The mouth of an animatronic spider nods because a dowel on a neighbouring rocker pushes this lever.

- The lever is welded round the mouth's hub, 20 mm in diameter.
- The rocker's axis is parallel to the hub's and 47.5 mm away. Its 6 mm dowel sits 20 mm from that axis, on the line between the two at mid-stroke, and swings 15.5 degrees each way.
- The mouth should nod about 10 degrees each way.
- The dowel stands 6 mm out of the rocker's face, and a fixed plate lies 9 mm from that face.
- A hand on the mouth can load the dowel with 320 N.
- Forty a year, turning slowly all day behind a splash-prone opening.

At mid-stroke the dowel is 27.5 mm from the hub's axis, and at the ends of its swing 28.8 mm. A short slot takes up that difference. Its end centres lie 26.5 and 30.5 mm out, so the dowel never reaches an end. The mouth then nods 10.7 degrees each way. The slot is 6.3 mm wide, for little rattle.

A 3 mm plate fits on the dowel's 6 mm with room on both sides. The round dowel bears on the slot's straight flank along a line, so at 320 N the pressure peaks at 0.418 x sqrt(320 x 210000 / (3 x 3)) = 1140 MPa. S235 stays elastic there only to about 1.8 x 235 = 420 MPa, so a hard push leaves a mark. The steel yields until it carries the load at some 3 x 235 = 700 MPa, on a strip 320 / (3 x 700) = 0.15 mm wide. Under a 3 mm radius that is 0.001 mm deep, which does no harm. The outline tapers from a 14 mm radius round the hub to 8 mm at the slot's end, which leaves nearly 5 mm of steel beyond it.

The hub's hole is 20.4 mm, so the lever slips on for welding. Laser-cut S235 is enough; it is deburred, welded and painted, all but the slot's flanks. The dowel slides on them all day and would wear paint through, so they are masked, then greased at assembly and at each service.

The model, in CadQuery:

```python
"""Jaw lever."""

import math
import cadquery as cq

PALP_AT = (-122, 70)
JAW_AT = (-140, 44)
RING_PLAY = 0.4
DOWEL_D = 6
JAW_ARM = 20
JAW_HUB = (20, 37.6)
JAW_LEVER_ENDS = (14, 8)
JAW_SLOT = 4
LEVER_T = 3
SLOT_PLAY = 0.3

SHAFT_XZ = (PALP_AT[0], 0)


def tapered_link(length, big, small):
    """Two round ends and the tangents between them."""
    lean = math.acos((big - small) / length)
    c, s = math.cos(lean), math.sin(lean)
    return (
        cq.Workplane("XY")
        .moveTo(big * c, big * s)
        .threePointArc((-big, 0), (big * c, -big * s))
        .lineTo(length + small * c, -small * s)
        .threePointArc((length + small, 0), (length + small * c, small * s))
        .close()
    )


reach = math.dist(SHAFT_XZ, JAW_AT) - JAW_ARM + 1
lever = (
    tapered_link(reach + JAW_SLOT / 2, *JAW_LEVER_ENDS)
    .extrude(LEVER_T)
    .pushPoints([(0, 0)])
    .circle((JAW_HUB[0] + RING_PLAY) / 2)
    .cutBlind(LEVER_T)
    .pushPoints([(reach, 0)])
    .slot2D(JAW_SLOT + DOWEL_D + SLOT_PLAY, DOWEL_D + SLOT_PLAY)
    .cutBlind(LEVER_T)
)

result = lever
```
